This pin tells a hand probe when a robot joint stands at its zero mark: pushed down, it drops into a notch in the link that passes beneath.

Take the lower end of its guide as datum. The guide is a 4 mm bore, 12 long. Above it a 7 mm bore continues to the mouth, 30 mm above the datum. The pin must stay below that mouth.

The link's face passes 5 mm below the datum. Its notch is an 8 mm wide cone of 118°, 2.6 mm deep. At rest the tip must clear the face by 2 mm.

A spring, 6.3 mm across, stands on the guide's upper end and lifts the pin; hold it at 13 mm. The pin has to stop itself against the guide's lower end. The probe pushes with about 10 N. We use 9,000 a year.

The pin is a small rivet shape, 32 mm long, so it is headed from 23MnB4 wire. The head, 6.9 across and 4 high, holds as much metal as 12 mm of the wire, three times its thickness. That is too much to gather in one blow, so it takes two.

The shank is 3.96 mm, with 0.04 of play in the guide. The head's underside stands 25 mm above the datum, which leaves the spring its 13 mm over the guide. Its top ends at 29, just inside the mouth.

A rolled groove, 3.2 mm across and 1 wide, takes a 0.6 mm retaining clip. The clip lies against the guide's lower end and stops the pin with its tip 3 mm below the datum, 2 clear of the link. The tip has the notch's own angle, with a 0.6 mm flat, so it centres on the flanks.

The model, in build123d:

```python
"""Feeler pin. z runs up from its tip, which at rest lies 3 mm below the guide's lower end, the brief's datum."""

import math
from collections import namedtuple
from build123d import *

def stepped(steps, bore_d=0, lead=0.5, mouth=0):
    """The profile of a shaft or hub, with a lead-in at both ends."""
    profile, z = [], 0
    for d, length in steps:
        profile += [(d / 2, z), (d / 2, z + length)]
        z += length
    first, last = profile[0][0], profile[-1][0]
    inside = [(bore_d / 2 + mouth, z), (bore_d / 2, z - mouth), (bore_d / 2, mouth), (bore_d / 2 + mouth, 0)]
    return [inside[3], (first - lead, 0), (first, lead), *profile[1:-1], (last, z - lead), (last - lead, z), *inside[:3 if mouth else 1]]


CENTRE = ((0, 0),)
PITCH = {3: 0.5, 4: 0.7, 5: 0.8, 6: 1, 8: 1.25, 10: 1.5, 12: 1.75, 16: 2, 20: 2.5, 24: 3}
DRILL_POINT = 140
NOTCH_POINT = 118
LEAD_IN = 0.5
SEAL_RAMP = 14
Facing = namedtuple("Facing", "plane d inner stock points", defaults=(0, 5, CENTRE))  # a round or ring face
Pad = namedtuple("Pad", "plane length width stock", defaults=(5,))  # an oblong face, corners R25
Seat = namedtuple("Seat", "plane d depth rough chamfer ground", defaults=(LEAD_IN, False))  # a bore, opened from a rough hole; ground: to H7
Spigot = namedtuple("Spigot", "plane d depth outer")  # a round boss, cleared out to "outer"
Groove = namedtuple("Groove", "plane d width")  # in a bore, for a circlip
Undercut = namedtuple("Undercut", "plane d width bore")  # a shallow groove that an O-ring passes; it ramps out to the bore toward the tool
Mouth = namedtuple("Mouth", "plane d size")  # a lead-in on a bore that is there
Drilled = namedtuple("Drilled", "plane points d depth head sink", defaults=(0, 0))  # through; head, sink: counterbore
Reamed = namedtuple("Reamed", "plane points d depth deeper", defaults=(1.5,))  # deeper: how far the drill goes on
Notch = namedtuple("Notch", "plane points d depth", defaults=(CENTRE, 8, 0.2))  # the cone of a drill's point
KeySeat = namedtuple("KeySeat", "plane length width depth")
SLIP = 0.04
GAUGE_FOOT = 10
FEELER_REST = 13
FEELER_D = 4
FEELER_GUIDE = 12
FEELER_ROOM = 7
FEELER_SPRING_L = 13
FEELER_CLIP_T = 0.6
FEELER = [(FEELER_D - SLIP, FEELER_REST - GAUGE_FOOT - FEELER_CLIP_T), (3.2, 1), (FEELER_D - SLIP, FEELER_GUIDE + FEELER_SPRING_L + FEELER_CLIP_T - 1), (FEELER_ROOM - 0.1, 4)]
FEELER_PROFILE = [(0, 0), (0.3, 0), (FEELER[0][0] / 2, 1), *stepped(FEELER, lead=0.3)[3:]]


def outline(points, plane=Plane.XY, radius=0):
    """A sketch through corners (u, v) or (u, v, radius)."""
    with BuildSketch() as sketch:
        with BuildLine():
            Polyline([p[:2] for p in points], close=True)
        make_face()
        for p in points:
            if r := p[2] if len(p) > 2 else radius:
                fillet(sketch.vertices().sort_by_distance((*p[:2], 0))[0], r)
    face = sketch.face()
    return plane * (face if face.normal_at().Z > 0 else -face)


def oblong(plane, length, width, radius):
    with BuildSketch(plane) as sketch:
        RectangleRounded(length, width, radius)
    return sketch.sketch


def turn(profile, plane=Plane.XY, mode=Mode.ADD):
    """Revolves corners (radius, height) about the plane's normal."""
    section = Plane(plane.origin, plane.x_dir, -plane.y_dir)
    return revolve(outline(profile, section), Axis(plane.origin, plane.z_dir), mode=mode)


def boss(plane, d, height, points=CENTRE, bore=0, taper=0, mode=Mode.ADD):
    with BuildSketch(plane) as sketch:
        with Locations(*points):
            Circle(d / 2)
            if bore:
                Circle(bore / 2, mode=Mode.SUBTRACT)
    return extrude(sketch.sketch, height, taper=taper, mode=mode)


def block(plane, length, width, height, radius, taper=0, mode=Mode.ADD):
    return extrude(oblong(plane, length, width, radius), height, taper=taper, mode=mode)


def drill_tip(d, angle=DRILL_POINT):
    return d / 2 / math.tan(math.radians(angle / 2))


def pilot_hole(cut):
    """Diameter and depth of the drill that goes before a tap or reamer."""
    if isinstance(cut, Reamed):
        return round(cut.d) - 0.3, cut.depth + cut.deeper
    pitch = cut.pitch or PITCH[cut.d]
    return round((cut.d - pitch) * 20) / 20, cut.deeper or cut.depth + 2 * pitch


def swept_by(cut):
    """What a feature's tools take away."""
    tool = Mode.PRIVATE
    if isinstance(cut, Facing):
        return [boss(cut.plane, cut.d, cut.stock, cut.points, cut.inner, mode=tool)]
    if isinstance(cut, Pad):
        return [block(cut.plane, cut.length, cut.width, cut.stock, 25, mode=tool)]
    if isinstance(cut, Spigot):
        r = cut.d / 2
        return [turn([(r - LEAD_IN - 1, 1), (cut.outer / 2, 1), (cut.outer / 2, -cut.depth), (r, -cut.depth), (r, -LEAD_IN)], cut.plane, tool)]
    if isinstance(cut, Groove):
        return [boss(cut.plane, cut.d, -cut.width, mode=tool)]
    if isinstance(cut, KeySeat):
        with BuildSketch(cut.plane.offset(-cut.depth)) as seat:
            SlotOverall(cut.length, cut.width)
        return [extrude(seat.sketch, cut.depth + 1, mode=tool)]
    r = cut.d / 2
    if isinstance(cut, Undercut):
        inner = cut.bore / 2 - 0.2
        ramp = (r - inner) / math.tan(math.radians(SEAL_RAMP))
        return [turn([(0, ramp), (inner, ramp), (r, 0), (r, -cut.width), (0, -cut.width)], cut.plane, tool)]
    if isinstance(cut, Mouth):
        return [turn([(0, 1), (r + cut.size, 1), (r + cut.size, 0), (r - 1, -cut.size - 1), (0, -cut.size - 1)], cut.plane, tool)]
    if isinstance(cut, Seat):
        mouth = [(r + cut.chamfer, 1), (r + cut.chamfer, 0), (r, -cut.chamfer)] if cut.chamfer else [(r, 1)]
        return [turn([(0, 1), *mouth, (r, -cut.depth), (0, -cut.depth)], cut.plane, tool)]
    if isinstance(cut, Drilled):
        mouth = [(cut.head / 2, 1), (cut.head / 2, -cut.sink), (r, -cut.sink)] if cut.head else [(r, 1)]
        profile = [(0, 1), *mouth, (r, -cut.depth - 1), (0, -cut.depth - 1 - drill_tip(cut.d))]
    elif isinstance(cut, Notch):
        profile = [(0, 1), (r, 1), (r, -cut.depth), (0, -cut.depth - drill_tip(cut.d, NOTCH_POINT))]
    else:
        d, depth = pilot_hole(cut)
        profile = [(0, 1), (r, 1), (r, -cut.depth), (d / 2, -cut.depth), (d / 2, -depth), (0, -depth - drill_tip(d))]
    hole = turn(profile, mode=tool)
    return [at * hole for at in spots(cut)]


def machine(cuts):
    """Cuts the features in their order; neighbours in the list that lie apart are cut together."""
    batch, boxes = [], []
    for cut in cuts.values():
        tools = swept_by(cut)
        fresh = [tool.bounding_box(optimal=False) for tool in tools]
        if any(all(v > -1 for v in (*(a.max - b.min), *(b.max - a.min))) for a in fresh for b in boxes):
            add(batch, mode=Mode.SUBTRACT)
            batch, boxes = [], []
        batch, boxes = batch + tools, boxes + fresh
    if batch:
        add(batch, mode=Mode.SUBTRACT)


def spots(cut, lift=0):
    """A place over each hole of a feature."""
    return [cut.plane.location * Pos(u, v, lift) for u, v in cut.points]


profile = FEELER_PROFILE
cuts = None

with BuildPart() as piece:
    turn(profile)
    machine(cuts or {})

result = piece.part
```
